A robot's wrist swings in a fork. On one side this part is its pivot, and a thin drive shaft runs through it. Distances are along the pivot axis from the wrist's centre.

- Wrist: flat side at 43, a 34 mm bore inward of it, four M3 threads on a 41 circle.
- Fork: a ball bearing 50 × 65 × 7 at 46.5 to 53.5; its outer ring floats.
- Shaft: two bearings 8 × 16 × 5, the first at 24 to 29. A 19.5 mm sleeve, 10.5 mm across, parts their inner rings.
- A fixed cover begins at 54.5.
- The bearings' outer rings must slide in, with a little end play.
- The bore behind holds greased gears, whose mesh depends on the shaft's position.
- Radial load about 200 N.
- 200 a year.

Everything here is round and has to share one axis, so it is turned from bar. The load is small, and aluminium 6061 keeps the wrist light.

A spigot fits the wrist's 34 mm bore. A 54 mm flange seats on the wrist's side and, with its other face at 46.5 mm, forms the shoulder for the large bearing. The journal is 50.015 mm, a light press in the inner ring.

Inside, a 16 mm seat at each end takes a shaft bearing. The 14 mm bore between them clears the sleeve. Its shoulders are 19.44 mm apart against the sleeve's 19.5 mm, which leaves 0.06 mm of end play and keeps the small bearings from being squeezed. All seats lie within 0.03 mm of the spigot's axis, because the gears mesh from there.

Four M3 heads are sunk 4.5 mm into the outer end, clear of the cover. They leave 1.5 mm of wall under the journal.

CAD program (build123d, mm):

```python
"""Cartridge."""

import math
from typing import NamedTuple
from build123d import *

UP = (0, 0, 1)
HANGING = (Align.CENTER, Align.CENTER, Align.MAX)
LEAD_IN = 0.6
PLAY = 0.02  # off the diameter of a spigot
TIGHT = 0.015  # interference under a ball bearing's inner ring; its outer ring is a slip fit
CLEAR = {3: 3.4, 4: 4.5, 5: 5.5, 6: 6.6, 8: 9, 10: 11, 12: 13.5, 16: 17.5, 20: 22}
HEAD = {3: 5.5, 4: 7, 5: 8.5, 6: 10, 8: 13, 10: 16, 12: 18, 16: 24, 20: 30}  # ISO 4762


def polar(radius, angle, centre=(0, 0)):
    return centre[0] + radius * math.cos(math.radians(angle)), centre[1] + radius * math.sin(math.radians(angle))


def ring(circle, count, start=0, centre=(0, 0)):
    return [polar(circle / 2, start + 360 * k / count, centre) for k in range(count)]


def point(way, level, spot):
    """A spot on the face that looks along way: (x, y) on a level face, (x, z) on a side, (y, z) on an end."""
    a, b = spot
    return Vector(a, b, level) if way[2] else Vector(a, level, b) if way[1] else Vector(level, a, b)


class Holes(NamedTuple):
    """Like holes in one face. kind: drill, sink (countersunk), tap, ream, pocket (milled) or seat (bored, with a lead-in)."""

    way: tuple
    level: float
    spots: list
    d: float
    depth: float
    kind: str = "drill"
    through: bool = False
    head: tuple = (0, 0)  # counterbore: diameter, depth
    pitch: float = 0

    def mouths(self, sunk=0):
        return [Plane(point(self.way, self.level, spot) - Vector(self.way) * sunk, z_dir=self.way).location for spot in self.spots]

    @property
    def drilled(self):
        """Depth of the tap drill."""
        return self.depth + (0 if self.through else 3 * self.pitch)

    def threads(self):
        return [{"male": False, "d": self.d, "pitch": self.pitch, "from": list(a.position), "to": list(b.position)} for a, b in zip(self.mouths(), self.mouths(self.depth))]


def clearance(way, level, spots, size, depth, sunk=0):
    return Holes(way, level, spots, CLEAR[size], depth, "drill", True, (HEAD[size] + (0.5 if size < 8 else 2), sunk) if sunk else (0, 0))


def drill(*patterns):
    """Cuts hole patterns into the part being built."""
    for holes in patterns:
        with Locations(*holes.mouths()):
            Cylinder(holes.d / 2, holes.depth, align=HANGING, mode=Mode.SUBTRACT)
            if holes.kind == "tap" and not holes.through:
                Cylinder((holes.d - holes.pitch) / 2, holes.drilled, align=HANGING, mode=Mode.SUBTRACT)
            if holes.kind == "sink":
                Cone(holes.d / 2, holes.head[0] / 2, (holes.head[0] - holes.d) / 2, align=HANGING, mode=Mode.SUBTRACT)
            elif holes.kind == "seat":
                Cone(holes.d / 2, holes.d / 2 + LEAD_IN, LEAD_IN, align=HANGING, mode=Mode.SUBTRACT)
            elif holes.head[0]:
                Cylinder(holes.head[0] / 2, holes.head[1], align=HANGING, mode=Mode.SUBTRACT)


def outline(points):
    """A polygon of corners (a, b) or (a, b, radius)."""
    with BuildSketch() as shape:
        with BuildLine():
            Polyline(*[p[:2] for p in points], close=True)
        make_face()
        for p in points:
            if p[2:] and p[2]:
                fillet(shape.vertices().sort_by_distance((*p[:2], 0))[0], p[2])
    return shape.sketch


def turned(profile):
    """A solid of revolution about z from corners (diameter, z)."""
    with BuildPart() as round_piece:
        revolve(Plane.XZ * outline([(d / 2, *rest) for d, *rest in profile]), Axis.Z)
    return round_piece.part


J5_BEARING = (50, 65, 7)
J5_BEARING_Y = 46.5
WRIST_HALF = 43
CHAMBER_D = 34
CARTRIDGE_SPOTS, CARTRIDGE_Y, SMALL_BEARING = ring(41, 4, 45), 24, (8, 16, 5)  # 688 with contact seals, which keep the gears' grease in the wrist's bore
CARTRIDGE_END = J5_BEARING_Y + J5_BEARING[2]
CARTRIDGE_BORE, CARTRIDGE_JOURNAL = SMALL_BEARING[1] + PLAY / 2, J5_BEARING[0] + TIGHT
BEARING_GAP, END_PLAY = (CARTRIDGE_Y + SMALL_BEARING[2], CARTRIDGE_END - SMALL_BEARING[2]), 0.06  # a sleeve keeps the inner rings further apart than the cartridge's shoulders
CARTRIDGE = [(SMALL_BEARING[1] + 1, CARTRIDGE_Y), (CHAMBER_D - 1, CARTRIDGE_Y), (CHAMBER_D - PLAY, CARTRIDGE_Y + 0.5), (CHAMBER_D - PLAY, WRIST_HALF), (54, WRIST_HALF), (54, J5_BEARING_Y), (CARTRIDGE_JOURNAL, J5_BEARING_Y),
             (CARTRIDGE_JOURNAL, CARTRIDGE_END - 0.5), (J5_BEARING[0] - 1, CARTRIDGE_END), (SMALL_BEARING[1] + 1, CARTRIDGE_END), (CARTRIDGE_BORE, CARTRIDGE_END - 0.5), (CARTRIDGE_BORE, BEARING_GAP[1] - END_PLAY),
             (14, BEARING_GAP[1] - END_PLAY), (14, BEARING_GAP[0]), (CARTRIDGE_BORE, BEARING_GAP[0]), (CARTRIDGE_BORE, CARTRIDGE_Y + 0.5)]
CARTRIDGE_HOLES = clearance(UP, CARTRIDGE_END, CARTRIDGE_SPOTS, 3, CARTRIDGE_END - WRIST_HALF, 4.5)

with BuildPart() as cartridge:
    add(turned(CARTRIDGE))
    drill(CARTRIDGE_HOLES)

result = cartridge.part
```
